This is the driven rotor of an oil-injected screw compressor for 697 l/min at 10 bar; 800 are needed a year.

- Datum: the housing's mounting face, x along the shaft.
- Rotor bore: 70.12 mm, from x = 32 (inlet) to 130 (discharge). Shaft holes in the end walls: 31 and 27.2 mm.
- Partner: six flutes, 55 mm beside, wrapped 200° right-handed over 97.8 mm, its flanks relieved by 0.04 mm.
- Drive bearing 25 x 52 x 15 from x = 3; hardened seal ring 25 x 30 x 17 from x = -14.
- Discharge end: 1 mm shim from x = 151, two bearings 20 x 47 x 14, then an M20 x 1 nut from x = 180. They let the rotor float 0.045 mm.
- Pulley from x = -22 to -50, on a 22 mm bush with a 6 x 6 x 22 key.
- 3,650 rpm, 14.4 N m; belts pull about 700 N at x = -36.
- Oil up to 110 °C.

Delivery sets the lobes. There are four, 70 mm over the tips and 41 mm at the roots, wrapped 300° left-handed to match the partner's 200° (300 · 4/6). A male and a female flute hold about 579 mm² together, so a turn sweeps 4 · 579 · 98 mm³ = 0.227 l. That is 828 l/min, which leaves room for leakage.

The gap is 0.06 mm at the tips and at the discharge face, where compressed air would leak; the 0.045 mm float cannot close it. The inlet face has 0.14 mm, as it only meets suction.

One ground 25 mm journal takes both drive bearing and seal ring. The ring is hardened, so the shaft need not be. Belt pull bends the journal with 32 · 700 · 46.5/(π · 25³) = 21 MPa.

C45 is turned, then milled on five axes with ball cutters. That needs no special rotor machine, but takes an estimated 5.6 hours apiece, so it is the first place to look for cost.

The part in CadQuery (millimetres):

```python
"""Male rotor. z runs along the shaft from the housing's mounting face: it is the brief's x."""

from math import atan2, cos, hypot, pi, radians, sin, tan
import cadquery as cq

X = cq.Vector(1, 0, 0)

M20_STUD = 9.5
ROTOR_GAP, MALE_LOBES, FEMALE_LOBES, ROTOR_X, ROTOR_L, WRAP = 55, 4, 6, 32, 98, 300
MALE_PITCH_R = ROTOR_GAP * MALE_LOBES / (MALE_LOBES + FEMALE_LOBES)
FEMALE_PITCH_R = ROTOR_GAP - MALE_PITCH_R
LOBE_H, ROOT_H, LEAD_R, LEAD_ANGLE, MALE_TIP_R, FEMALE_TIP_R = 13, 1.5, 22, 30, 2, 1.7
END_PLAY = (0.14, 0.06)
# shoulder: of the rotor; x: where the inlet end's ring begins
NU205_BORE, NU205_WIDTH, NU205_SHOULDER, NU205_X = 25, 15, 30, 3
NU204_BORE, NU204_SHOULDER = 20, 27
K5 = 0.011
SHIM = 1
DRIVE_D, DRIVE_L, KEY_X, ROTOR_KEY, KEY_DEPTH = 22, 52, -37, (6, 6, 22), 3.5
TRACK_L = 17
HOUSING_L = ROTOR_X + ROTOR_L
CASING_L = 50
CASING_WALL = 22
SHOULDER_X = HOUSING_L + CASING_WALL - SHIM
NUT_X = HOUSING_L + CASING_L - 0.5


def turned(profile):
    """A closed profile of (radius, z), turned about z."""
    return cq.Workplane("XZ").polyline(profile).close().revolve(360, (0, 0, 0), (0, 1, 0))


def polar(radius, angle):
    return cq.Vector(radius * cos(angle), radius * sin(angle), 0)


def male_tip(rolled):
    """The centre of the male's tip radius, seen from the pitch point, when the pitch circles have rolled so far."""
    return polar(MALE_PITCH_R + LOBE_H - MALE_TIP_R, -rolled / MALE_PITCH_R) - X * MALE_PITCH_R


def female_tip(rolled):
    return X * FEMALE_PITCH_R - polar(FEMALE_PITCH_R + ROOT_H - FEMALE_TIP_R, rolled / FEMALE_PITCH_R)


def tips_meet():
    """How far the male's and the female's tip have rolled where they touch each other, next to the housing's cusp."""
    low, high = 0, MALE_PITCH_R
    while high - low > 1e-9:
        rolled = (low + high) / 2
        tip = male_tip(rolled)
        arm = X * FEMALE_PITCH_R - tip - tip.normalized() * (MALE_TIP_R + FEMALE_TIP_R)
        low, high = (rolled, high) if arm.Length < FEMALE_PITCH_R + ROOT_H - FEMALE_TIP_R else (low, rolled)
    return rolled, FEMALE_PITCH_R * atan2(arm.y, arm.x)


def rotor_section():
    """An asymmetric profile. The leading flanks roll on one rack: a wide arc and a straight. On the trailing side each rotor's tip traces the other's flank,
    which carries the sealing line out to the cusp and leaves a blow hole of 2.2 mm2."""
    step, (male_meets, female_meets) = 2 * pi * MALE_PITCH_R / MALE_LOBES, tips_meet()
    sunk_by, lean, trail = LEAD_R - LOBE_H, radians(LEAD_ANGLE), male_meets - female_meets
    lead = (LEAD_R + ROOT_H - sunk_by * sin(lean)) / cos(lean)

    def traced(rolled, tip, radius):
        return rolled, tip.Length + radius, atan2(tip.x, tip.y)

    def rack_arc(angle):
        return sunk_by / tan(angle), LEAD_R - sunk_by / sin(angle), angle

    def rack_straight(run):
        return lead - run / cos(lean), run - ROOT_H, lean

    def contact(rolled, reach, angle):
        """The point that lies reach from the pitch point, at that angle to the rack, when the rack has rolled so far."""
        along, out = reach * cos(angle), MALE_PITCH_R + reach * sin(angle)
        return polar(hypot(along, out), rolled / MALE_PITCH_R + atan2(along, out))

    stretches = [  # of one lobe, each from 0 to 1
        lambda u: traced(trail + female_meets * u**3, female_tip(female_meets * u**3), -FEMALE_TIP_R),
        lambda u: traced(male_meets * (1 - u), male_tip(male_meets * (1 - u)), MALE_TIP_R),
        lambda u: rack_arc(pi / 2 - (pi / 2 - lean) * u),
        lambda u: rack_straight((rack_arc(lean)[1] + ROOT_H) * (1 - u)),
        lambda u: (lead, -ROOT_H, lean + (pi / 2 - lean) * u),
        lambda u: (lead + (step + trail - lead) * u, -ROOT_H, pi / 2),
    ]
    lobe = []
    for stretch in stretches:
        fine = [contact(*stretch(k / 200)) for k in (0, *range(10, 201))]
        between = cq.Wire.makePolygon(fine).positions([k / 24 for k in range(1, 24)])
        lobe.append(cq.Edge.makeSpline([fine[0], *between, fine[-1]]))
    return cq.Wire.assembleEdges(
        [edge.rotate(cq.Vector(0, 0, 0), cq.Vector(0, 0, 1), 360 * k / MALE_LOBES) for k in range(MALE_LOBES) for edge in lobe]
    )


# The lobes, left-handed on the male
start, end = ROTOR_X + END_PLAY[0], HOUSING_L - END_PLAY[1]
lobes = (
    cq.Workplane("XY", origin=(0, 0, start))
    .add(rotor_section().moved(cq.Location((0, 0, start))))
    .toPending()
    .twistExtrude(end - start, -WRAP)
)

# The inlet journal's shoulder
shoulder = NU205_X + NU205_WIDTH
inlet = cq.Workplane("XY", origin=(0, 0, shoulder)).circle(NU205_SHOULDER / 2).extrude(start - shoulder)

# The discharge journal for NU204, QJ204 and the KMK4 nut
nut, seat = NUT_X, (NU204_BORE + K5) / 2
discharge = turned([
    (0, end), (NU204_SHOULDER / 2, end), (NU204_SHOULDER / 2, SHOULDER_X), (seat, SHOULDER_X),
    (seat, nut - 2), (9.2, nut - 2), (9.2, nut), (10, nut),
    (10, nut + M20_STUD - 1), (9, nut + M20_STUD), (0, nut + M20_STUD),
])

# The inlet journal and the drive end, with its keyway
drive, seat, track = DRIVE_D / 2, (NU205_BORE + K5) / 2, NU205_X - TRACK_L
drive_end = turned([
    (0, -DRIVE_L), (drive - 1, -DRIVE_L), (drive, 1 - DRIVE_L), (drive, track - 6),
    (seat, track), (seat, shoulder), (0, shoulder),
])
keyway = (
    cq.Workplane("YZ", origin=(drive - KEY_DEPTH, 0, KEY_X))
    .slot2D(ROTOR_KEY[2], ROTOR_KEY[0], 90)
    .extrude(KEY_DEPTH + 1)
)

result = lobes.union(inlet).union(discharge).union(drive_end).cut(keyway)
```
